- Takes a gear motor's torque, passes it on to a shaft in line with it, and drives an upright stirrer shaft that crosses at 90°.
- Datum: the crossing point, along the motor's axis.
- Motor shaft: 6 mm, flat 2.5 mm from the axis, ends at +2; the flat starts at −10. The motor's boss ends at −13.
- Driven shaft: 5.96 mm, same flat, starts at +3; the flat ends at 13. A housing wall stands at +22.
- Stirrer gear: acetal, 20 teeth, normal module 1, 45° right-handed, 8 mm face, axis 28.28 mm away, ratio 1:1.
- Torque at most 0.35 N m, at up to 100 rpm.
- Runs dry, near dusty balls.
- 3,000 a year.

The mating gear fixes the teeth: 20 of module 1 at 45°, right-handed, on a 28.28 mm pitch circle. The two shaft ends stop 1 mm apart inside the gear, so it can be their coupling too, and a separate one is saved.

A 16 mm hub on each side of the 8 mm face carries one M4 set screw, at −8.3 for the motor and at +9 for the driven shaft. Each screw presses on a flat with a point 2.5 mm across, whose edge lies 1.25 mm off the axis, so 0.35 N m asks 0.35 / 0.00125 = 280 N. Tightened to 1 N m, an M4 screw presses with about 1 / (0.2 × 0.004) = 1250 N. The hub is thick enough for an M4 x 5 screw to stay below its surface.

Brass runs dry against acetal and holds those threads. Bar is turned, reamed to 6 mm, hobbed and tapped, which needs no mould. The gear is 26.5 mm long and stops 0.5 mm short of the motor's boss.

CAD program (CadQuery, mm):

```python
"""Drive gear."""

import math
import cadquery as cq

HELIX_TEETH, HELIX_MODULE, HELIX_ANGLE, HELIX_HUB = 20, 1, 45, 16
GEAR_FACE = 8
HELIX_D = HELIX_TEETH * HELIX_MODULE / math.cos(math.radians(HELIX_ANGLE))
DRIVE_HUB, DRIVE_SCREWS = (-12.5, 14), (-8.3, 9)


def sin(angle):
    return math.sin(math.radians(angle))


def cos(angle):
    return math.cos(math.radians(angle))


def tan(angle):
    return math.tan(math.radians(angle))


def polar(radius, angle):
    return radius * cos(angle), radius * sin(angle)


def tooth_ring(workplane, teeth, module, backlash, helix=0):
    """The cross-section of an involute gear of 20 degrees, with a tooth on +x."""
    pitch = teeth * module / cos(helix) / 2
    pressure = math.atan(tan(20) / cos(helix))
    base, tip, root = pitch * math.cos(pressure), pitch + module, pitch - 1.25 * module

    def half(radius):
        angle = math.acos(base / radius)
        return math.degrees(math.pi / teeth / 2 - backlash / pitch / 2 + math.tan(pressure) - pressure - math.tan(angle) + angle)

    flank = (root + tip) / 2
    ring = workplane.moveTo(*polar(root, -half(root)))
    for middle in (k * 360 / teeth for k in range(teeth)):
        ring = (
            ring.threePointArc(polar(flank, middle - half(flank)), polar(tip, middle - half(tip)))
            .lineTo(*polar(tip, middle + half(tip)))
            .threePointArc(polar(flank, middle + half(flank)), polar(root, middle + half(root)))
            .lineTo(*polar(root, middle + 360 / teeth - half(root)))
        )
    return ring.close()


HELIX_BACKLASH = 0.15


def helical_gear(low, high, hub_d, screws):
    twist = math.degrees(GEAR_FACE * tan(HELIX_ANGLE) / (HELIX_D / 2))
    section = cq.Workplane("XY", origin=(0, 0, -GEAR_FACE / 2)).transformed(rotate=(0, 0, -twist / 2))
    teeth = tooth_ring(section, HELIX_TEETH, HELIX_MODULE, HELIX_BACKLASH, HELIX_ANGLE).twistExtrude(GEAR_FACE, twist)  # right-handed
    hub = (
        cq.Workplane("XY", origin=(0, 0, low))
        .circle(hub_d / 2)
        .extrude(high - low)
        .edges("%CIRCLE")
        .chamfer(0.5)
    )
    bore = cq.Workplane("XY", origin=(0, 0, low)).circle(3).extrude(high - low)
    screw_holes = cq.Workplane("YZ").pushPoints([(0, z) for z in screws]).circle(2).extrude(hub_d)
    return (
        teeth.union(hub)
        .cut(bore)
        .faces("<Z or >Z")
        .edges(cq.selectors.RadiusNthSelector(0))
        .chamfer(0.4)
        .cut(screw_holes)
    )


result = helical_gear(*DRIVE_HUB, HELIX_HUB, DRIVE_SCREWS)
```
